An aircraft's battery lifts out when the user pinches a button on each side. Design that button with its catch. Datum: the middle of its window, on the inner face of the case's wall; measure outward and up.

The wall is 1.2 mm thick, and the window is 16.4 x 7.8 mm with 1.7 mm corners. The battery's inner tub lies 4.0 mm inward and ends the travel of 1.3 mm. A spring, 4.4 mm outside and 3.5 mm inside, stands on the tub; it is 5.85 mm long at rest and pushes 1.5 N, or 4.5 N pressed.

The aircraft has a ledge 10 mm long with its underside 10 mm below the datum. Its edge is 1.3 mm inward, and the catch must hold under it. Pushing the battery down should latch it unaided.

When the aircraft is carried upside down and jolted, the 250 g battery may pull with twice its weight, shared by two latches. 120,000 a year.

Each latch holds 0.25 × 9.81 × 2 / 2 = 2.5 N and slides at every battery change. Acetal suits this, since it slides well and springs back. One two-plate injection mould makes button and hook together.

The button is 16 x 7.4 mm, with 0.2 mm of play per side in the window. It stands about 2 mm proud of the case, including a small ridge for the finger. Four tabs behind the wall keep it from falling out.

The hook is 9 mm wide and hangs from the button on a 1.2 mm thick tongue. It reaches 0.75 mm under the ledge, so the 1.3 mm travel frees it with 0.55 mm to spare. Its top sits 0.5 mm below the ledge, so that it always snaps in. The lower face slopes and rides over the ledge when the battery is pushed down.

The button is hollow, and a pin inside, about 3.4 mm across, keeps the spring straight.

The model, in CadQuery:

```python
"""Latch. z points out of the battery's side, y up. The origin is level with the window's middle, on the button's open back, 2.7 mm inward of the datum."""

import math
import cadquery as cq

WALL = 1.2
DRAFT = 0.75
LATCH_Z = 57.5
LATCH_L = 16
LATCH_H = 7.4
LATCH_X = 24.8
LATCH_BACK = 19.1
LEDGE_Z = 47.5
HOOK_PLAY = 0.5


def slope(degrees):
    return math.tan(math.radians(degrees))


def tiers(w, h, r, levels):
    """A solid through one rounded rectangle at several levels (height, inset)."""
    sections = [
        cq.Sketch()
        .rect(w - 2 * inset, h - 2 * inset)
        .vertices()
        .fillet(r - inset)
        .moved(cq.Location(cq.Vector(0, 0, z)))
        for z, inset in levels
    ]
    return cq.Workplane("XY").placeSketch(*sections).loft(ruled=True)


def latch_room():
    z0, z1 = -1, LATCH_X - LATCH_BACK - WALL
    return tiers(LATCH_L, LATCH_H, 1.5, [(z0, WALL), (z1, WALL + (z1 - z0) * slope(DRAFT))])


out, catch = LATCH_X - LATCH_BACK, LEDGE_Z - HOOK_PLAY - LATCH_Z

latch = tiers(LATCH_L, LATCH_H, 1.5, [(0, 0), (out - 0.6, 0.06), (out, 0.6)])

# finger ridge
ridge = tiers(LATCH_L - 1.8, 1.9, 0.8, [(out - 0.1, 0), (out + 0.4, 0.45)])
latch = latch.union(ridge.translate((0, LATCH_H / 2 - 1.6, 0)))

# its four tabs behind the case's wall
for w, h in ((LATCH_L + 3, 4), (4, LATCH_H + 4)):
    latch = latch.union(
        cq.Workplane("XY").box(w, h, 2.6, centered=(True, True, False)).edges("|Z").fillet(0.5)
    )

# hook
hook = (
    cq.Workplane("YZ")
    .polyline([
        (-3.4, 0),
        (-3.4, WALL),
        (catch, WALL),
        (catch, 2.1),
        (catch - 0.5, 2.1),
        (catch - 3, 1),
        (catch - 3, 0),
    ])
    .close()
    .extrude(4.5, both=True)
)
latch = latch.union(hook).cut(latch_room())

# keeps the spring straight
pin = (
    cq.Workplane("XZ")
    .polyline([(0, 0.2), (1.35, 0.2), (1.65, 0.5), (1.73, out - 0.5), (0, out - 0.5)])
    .close()
    .revolve(360, (0, 0, 0), (0, 1, 0))
)
latch = latch.union(pin)

result = latch
```
